The nose of a towed underwater vehicle needs a light guard between the two front posts of its cage. The hull is drawn out forwards for service, so the guard has to come off.

- Posts: 31.75 mm square with corners rounded to 3 mm, centred 500 mm either side of the midline. Each has an M8 bolt passing through it sideways, on the post's centre, 205 mm above the ground.
- The bolts' nuts are 13 mm across flats and sit on the outboard side.
- Hull nose: 26 mm behind the posts' centre line.
- Nothing may stand more than 550 mm from the midline, nuts and bolt ends included.
- Load: a 200 N push backwards at mid-span, without lasting bend.
- Hands and ropes run along it; seawater.
- Needed: 4 a year.

Two bolts must release it, so one strip spans the posts and turns back at each end into an ear on the post's outer face. It is 316, laser-cut from 9.53 mm plate, 20 mm high, then bent and drilled 9 mm for the M8 bolts.

The push gives about 200 × 1.03 / 4 = 52 N m. Flatwise the strip has 20 × 9.53² / 6 = 303 mm³, so it sees 170 MPa against a yield of 205.

The bends have an 18 mm inside radius. The bar's rear face stands 31 mm ahead of the bolts, so each bend ends 13 mm ahead of them and the nut sits on flat metal. The post reaches 2.9 mm further forward, where the bend has come in by 0.2 mm; the post's rounded corner makes room for it. The ears end level with the posts' rear faces.

Over the ears it measures 1,051 mm, which leaves 24 mm each side for nut and bolt end. The cut edges are broken by 0.3 mm for hands and ropes; the program draws them sharp.

The part in CadQuery (millimetres):

```python
"""Front crossbar. x runs across from the midline, y back from the posts' centre line, z up from the bolts' axis, 205 mm above the ground."""

import cadquery as cq

CLEAR = {3: 3.4, 4: 4.5, 5: 5.5, 6: 6.6, 8: 9, 10: 11, 12: 13}
POST = 31.75
POST_X = 500
BAR_W = 20
BAR_T = 9.53
BAR_R = 18
BAR_Y = -31
BAR_EAR = 16

INSIDE = 2 * POST_X + POST

inside = (
    cq.Workplane("XY", origin=(0, BAR_Y, 0))
    .box(INSIDE, BAR_EAR - BAR_Y, BAR_W, centered=(True, False, True))
    .faces("<Y").edges("|Z").fillet(BAR_R)
)

bar = (
    cq.Workplane("XY", origin=(0, BAR_Y - BAR_T, 0))
    .box(INSIDE + 2 * BAR_T, BAR_EAR - BAR_Y + BAR_T, BAR_W, centered=(True, False, True))
    .faces("<Y").edges("|Z").fillet(BAR_R + BAR_T)
    .cut(inside)
    .faces(">X").workplane(origin=(0, 0, 0))
    .hole(CLEAR[8])
)

result = bar
```
